Side wall for the hollow beams under a carriage rail. Two such walls, with their outer faces 165 mm apart, make one beam. Datum: middle of the wall's lower edge.

- Fits between end plates 4,120 mm apart.
- A rail seat rests on the upper edge, 165 mm up; a bar closes the beam at the lower edge.
- Feet are welded on every 600 mm from the middle, each over 220 mm.
- On the inner side, a floor plate is welded on at 84 to 92 mm height and a ledge at 120 to 145 mm.
- Openings of at least 65 by 50 mm are wanted at -1,490 and +890 mm, in line with those of the other walls.
- A guide block presses down with up to 5 kN anywhere along the rail.
- Dry hall with oil mist; the beam is welded and painted.
- 80 a year.

The wall is a flat strip that must carry 5 kN between feet 600 mm apart, so I cut it by laser from 10 mm S235 plate, 4,120 by 165 mm. Openings and outline come from one cut, and the steel welds readily.

If one wall takes the whole load midway between feet, the moment is 5 kN × 0.6 m / 4 = 750 N m. Through an opening that gives about 18 MPa. A block right above an opening also bends the 47 mm of wall over it: 5 kN × 75 mm / 4 = 94 N m, or about 25 MPa more. Together that is under 45 MPa, against a yield strength of 235 MPa.

The openings are 75 by 60 mm with 15 mm corners. Their middle is 88 mm up, close to mid-height, where they cost little bending strength. They end at 118 mm, just under the ledge, and each interrupts the floor plate's weld for 75 mm. The 2 mm of wall left under the ledge can't take a fillet weld, so the ledge's lower weld stops at each opening too. The floor's edge stands across the opening and leaves 26 mm free above and below it, so the full 65 by 50 mm reaches only up to the floor. Along the beam both lie within 10 mm of the midpoint between two feet, so they stay clear of the foot welds.

CAD program (build123d, mm):

```python
"""Middle wall, lying flat: its height runs along y, its thickness along z."""

from build123d import *

def grid(xs, ys):
    return [(x, y) for x in xs for y in ys]


def row(count, pitch):
    """Evenly spaced places, centred on 0."""
    return [(k - (count - 1) / 2) * pitch for k in range(count)]


SECTION_L = 4160
END_T = 20
BEAM_L = SECTION_L - 2 * END_T
WALL_H = 165
WALL_T = 10
PORT, PORT_Z, PORT_END = (75, 60, 15), 88, 590  # openings in the beams: length, height, corner
END_PORTS = row(2, SECTION_L - 2 * PORT_END)
MIDDLE_PORTS = [END_PORTS[0], END_PORTS[1] - 600]
ports = MIDDLE_PORTS

with BuildPart() as part:
    with BuildSketch():
        Rectangle(BEAM_L, WALL_H, align=(Align.CENTER, Align.MIN))
        with Locations(*grid(ports, [PORT_Z])):
            RectangleRounded(*PORT, mode=Mode.SUBTRACT)
    extrude(amount=WALL_T)

result = part.part
```
